The cutting unit of a robotic mower hangs on two equal arms, one 22 mm above the other, which keep it level as it rises and falls by 40 mm. Design the arm. Datum: the axis of its fixed pin.

The second pin is parallel to the first, 70 mm away. Both are 5.8 mm steel pins, held fast at each end in cheeks whose inner faces are 41 mm apart, so the arm has to do the turning. It swings about 17 degrees either side of level.

A snag at the blade guard pushes or pulls the arm with up to 370 N along its length, and a knock from the side tries to twist it. Any twist tilts the disc. It must not bind or rattle much. The place is dry, with no chance to oil it. We need 120,000 a year.

Twist matters more than pull here. The 370 N makes only about 3.5 MPa on each of two eyes 9 mm long (185 / (5.9 × 9)), but a soft arm would let the disc tilt. So the arm is nearly as wide as its room, 40.6 mm, and its eyes stand far apart, close to the cheeks.

Between them lies a web 2.4 mm thick with a rib along each side and crossed ribs on both faces, 8 mm high in all. The crosses stiffen it against twist and leave no thick sections to sink.

Glass-filled nylon runs dry on steel, and the holes are 5.9 mm for a free fit. The mould parts in the middle of the web, and side slides core the eyes in line. The eyes are 10.4 mm across, so the two arms clear each other by more than 10 mm at full swing.

CAD program (CadQuery, mm):

```python
"""Float arm. The origin is on the fixed pin's axis, midway between the cheeks; the second pin is at y = -70. Crossed ribs keep it from twisting."""

import math
import cadquery as cq

PIN_DRAFT = 0.6
FORK_X = 20.5
AXLE_D = 5.8
ARM_L = 70
ARM_EYE = 10.4
PIN_HOLE = AXLE_D + 0.1


def tan(degrees):
    return math.tan(math.radians(degrees))


def rib(a, b, height, t=1.6):
    """A drafted rib from a to b, t thick at its tip."""
    a, b = cq.Vector(*a), cq.Vector(*b)
    grow = 2 * height * tan(PIN_DRAFT)
    plane = cq.Plane(origin=(a + b) * 0.5, xDir=b - a, normal=(0, 0, 1))
    return cq.Workplane(plane).rect((b - a).Length + grow, t + grow).extrude(height, taper=PIN_DRAFT)


out, eye, deep = FORK_X - 0.2, 9, 4
x, near, far = out - 2.4, -ARM_EYE / 2 + 1, -ARM_L + ARM_EYE / 2 - 1
ribs = [((u, near), (u, far)) for u in (x, -x)] + [((u, end), (-u, -ARM_L / 2)) for u in (x - 0.3, 0.3 - x) for end in (near - 0.6, far + 0.6)]
pins = [(0, 0), (-ARM_L, 0)]

arm = cq.Workplane("XY").box(2 * x, near - far, 2.4).translate((0, (near + far) / 2, 0))
for a, b in ribs:
    upper = rib(a, b, deep, 2)
    arm = arm.union(upper).union(upper.mirror("XY"))
for start in (out - eye, -out):
    arm = arm.union(cq.Workplane("YZ").workplane(offset=start).pushPoints(pins).circle(ARM_EYE / 2).extrude(eye))
arm = arm.cut(cq.Workplane("YZ").workplane(offset=-out).pushPoints(pins).circle(PIN_HOLE / 2).extrude(2 * out))

result = arm
```
